At the end of its stroke an air cylinder's piston lands on a soft ring, and this part holds that ring and passes up to 344 N to a ball bushing's shell, 21 mm outside and 17.5 inside. From the bushing's end face, a sleeve of 21 mm bore runs on for 2 mm, and the housing's 26 mm seat runs to 6.2 mm before it narrows to 25 through a cone, at 20° to the axis; the part must not follow the piston back through it. The ring is 3 mm high and has a foot of 18.4 x 1 mm, a 17.5 mm body and a 13 mm hole, and its foot stands at 4.0 mm, round a 12 mm rod. Air enters the seat sideways at 3.8 mm and must reach the piston; 10,000 are needed a year.

I mould it in acetal, because one shot gives the pocket, a snap bead and lugs, and 10,000 a year carries the mould.

A 20.8 mm spigot, 2.5 long, enters the sleeve and is longer than the 2 mm available, so it always bears on the bushing. It presses there on about 80 mm², or 4.3 MPa at 344 N.

The ring sits in an 18.4 mm pocket on a 2.5 mm web. A 0.3 mm bead snaps over its foot. The bead has to strip off the mould's core, so the cavity round the collar opens first and lets the collar swell.

Four lugs, 4 mm wide, reach out to 25.8 mm. The cone stops them from being drawn into the bore, after about 0.5 mm of play. Air passes between them and round the 21 mm collar.

The model, in FreeCAD:

```python
"""Bumper holder. z = 0 lies 2.5 mm from the bushing's end face, and +z points to the piston.
Its spigot, below z = 0, centres in the sleeve and bears on the bushing; its lugs are trapped by the cone into the bore."""

import FreeCAD as App
import Part
from FreeCAD import Vector

EDGE = 0.3  # broken edges
SEAT = 26  # the housing's seat
BUSH_D = 21
BUSH_CAGE = 17.5
SPIGOT_D, SPIGOT_L = BUSH_D - 0.2, 2.5  # a slip fit, longer than the sleeve's 2 mm so that it always bears on the bushing
HOLDER_WALL, HOLDER_HOLE, MOULD_R = 2.5, 13, 0.4
POCKET_AT, COLLAR_D, COLLAR_L = 1.5, 21, 2
LUGS, LUG_D, LUG_W, LUG_T = 4, SEAT - 0.2, 4, 1.2  # the air passes between them
LUG_CLOCK = 180 / LUGS  # from the gate, which is cut off flush on the collar between two lugs, clear of the seat
POCKET_D, BEAD, BEAD_AT = 18.4, 0.3, 1  # the bumper's foot snaps behind the bead


def half_section(points):
    """Half the section of a round piece, from its (diameter, z) corners."""
    corners = [Vector(d / 2, 0, z) for d, z in points]
    return Part.Face(Part.makePolygon(corners + corners[:1]))


def rim(part, d, z):
    """The round edge of diameter d at height z."""
    circles = [e for e in part.Edges if isinstance(e.Curve, Part.Circle)]
    return min(circles, key=lambda e: abs(2 * e.Curve.Radius - d) + abs(e.Curve.Center.z - z))


top, web, lip = POCKET_AT + COLLAR_L, POCKET_AT - HOLDER_WALL, POCKET_D - 2 * BEAD

lug = Part.makeBox(LUG_D / 2, LUG_W, LUG_T, Vector((POCKET_D + COLLAR_D) / 4, -LUG_W / 2, top - LUG_T))
disc = Part.makeCylinder(LUG_D / 2, LUG_T, Vector(0, 0, top - LUG_T))
lugs = [lug.rotated(Vector(0, 0, 0), Vector(0, 0, 1), LUG_CLOCK + i * 360 / LUGS).common(disc) for i in range(LUGS)]

holder = half_section([(HOLDER_HOLE, web), (BUSH_CAGE, web), (BUSH_CAGE, -SPIGOT_L), (SPIGOT_D, -SPIGOT_L), (SPIGOT_D, 0), (COLLAR_D, top),
                       (lip + 2 * EDGE, top), (lip, top - EDGE), (lip, POCKET_AT + BEAD_AT + BEAD), (POCKET_D, POCKET_AT + BEAD_AT),
                       (POCKET_D, POCKET_AT), (HOLDER_HOLE, POCKET_AT)]).revolve(Vector(0, 0, 0), Vector(0, 0, 1), 360)
holder = holder.multiFuse(lugs).removeSplitter()
holder = holder.makeChamfer(EDGE, [rim(holder, SPIGOT_D, -SPIGOT_L)])
holder = holder.makeFillet(MOULD_R, [rim(holder, BUSH_CAGE, web), rim(holder, POCKET_D, POCKET_AT)])

result = holder
Part.show(result)
```
